- Holds a DC converter and a modem upright in a sealed aluminium hull, and carries the converter's heat to the hull's floor.
- Datum: the hull's side wall and its floor. A motor barrel starts 34 mm from the wall.
- Another unit's foot starts 19.5 mm from the wall.
- Converter: 58 × 37 × 13 mm, M3 holes on 47.2 × 26.2 mm. It sheds about 20 W through its back.
- Modem: 51 × 43 × 12 mm, M3 holes on 42 × 34 mm.
- Floor threads: two M4, 56 mm apart, 14.5 mm from the wall.
- It must also earth to the floor. Both units are screwed on before it goes in from above.
- 150 a year.

The 34 mm between wall and motor must hold 13 mm of converter and 12 mm of modem. Back to back on one upright plate, they leave 9 mm. A 6 mm plate takes most of it, with 1 mm spare at the wall and 2 mm at the motor.

The plate is also the heat path. From the converter's middle, 38 mm up, 20 W through 42 × 6 mm of 6061 costs about 18 K. Thin bent sheet would run hotter, so I mill it from plate. The foot is 66 × 17 × 5 mm and lies toward the wall, because the other side is taken. Its sole stays bare metal, for earth and heat.

The two M4 screws stand beside the upright, where a driver reaches them from above. All eight module holes are threaded right through the 6 mm. The two patterns differ in height and width, so screws from opposite faces miss each other.

The part in FreeCAD (millimetres):

```python
"""Power bracket. The converter is screwed to its inner face and the modem to its outer, which looks at the side wall.
That wall is at y = -33 and the hull's floor at z = 28; x runs along the wall."""

import FreeCAD as App
import Part
from FreeCAD import Vector

SIDES = (-1, 1)
CLEARANCE = {2: 2.4, 2.5: 2.9, 3: 3.4, 4: 4.5, 5: 5.5, 6: 6.6}
FLOOR_Z = 28
FOOT_T = 5
POWER_X, POWER_Y, POWER_W, POWER_TOP, POWER_FOOT = 108, (-20, -14), 42, 98, (66, 17)
POWER_SCREWS = [(POWER_X + s * 28, -18.5) for s in SIDES]
CONVERTER_Z = 66
CONVERTER_HOLES = (47.2, 26.2)
MODEM_Z = 72
MODEM_HOLES = (42, 34)


def corners(a, b):
    return [(i * a / 2, j * b / 2) for i in SIDES for j in SIDES]


def block(x0, x1, y0, y1, z0, z1):
    return Part.makeBox(x1 - x0, y1 - y0, z1 - z0, Vector(x0, y0, z0))


(outer, inner), (length, width) = POWER_Y, POWER_FOOT

upright = block(POWER_X - length / 2, POWER_X + length / 2, outer, inner, FLOOR_Z, FLOOR_Z + FOOT_T)
upright = upright.fuse(block(POWER_X - POWER_W / 2, POWER_X + POWER_W / 2, outer, inner, FLOOR_Z, POWER_TOP)).removeSplitter()
upright = upright.Solids[0]
upright = upright.makeFillet(2.6, [
    e for e in upright.Edges
    if e.BoundBox.YLength > 1 and e.BoundBox.XLength < 0.1 and e.BoundBox.ZLength < 0.1
    and abs(e.CenterOfMass.x - POWER_X) < length / 2 - 1 and e.CenterOfMass.z > FLOOR_Z + 1
])

foot = block(POWER_X - length / 2, POWER_X + length / 2, inner - width, outer, FLOOR_Z, FLOOR_Z + FOOT_T)
bracket = upright.fuse(foot).removeSplitter()

holes = [Part.makeCylinder(CLEARANCE[4] / 2, FOOT_T, Vector(x, y, FLOOR_Z)) for x, y in POWER_SCREWS]
for middle, pattern in ((CONVERTER_Z, CONVERTER_HOLES), (MODEM_Z, MODEM_HOLES)):
    for z, x in corners(*pattern):
        holes.append(Part.makeCylinder(3 / 2, inner - outer, Vector(POWER_X + x, outer, middle + z), Vector(0, 1, 0)))  # M3
bracket = bracket.cut(holes)

result = bracket
Part.show(result)
```
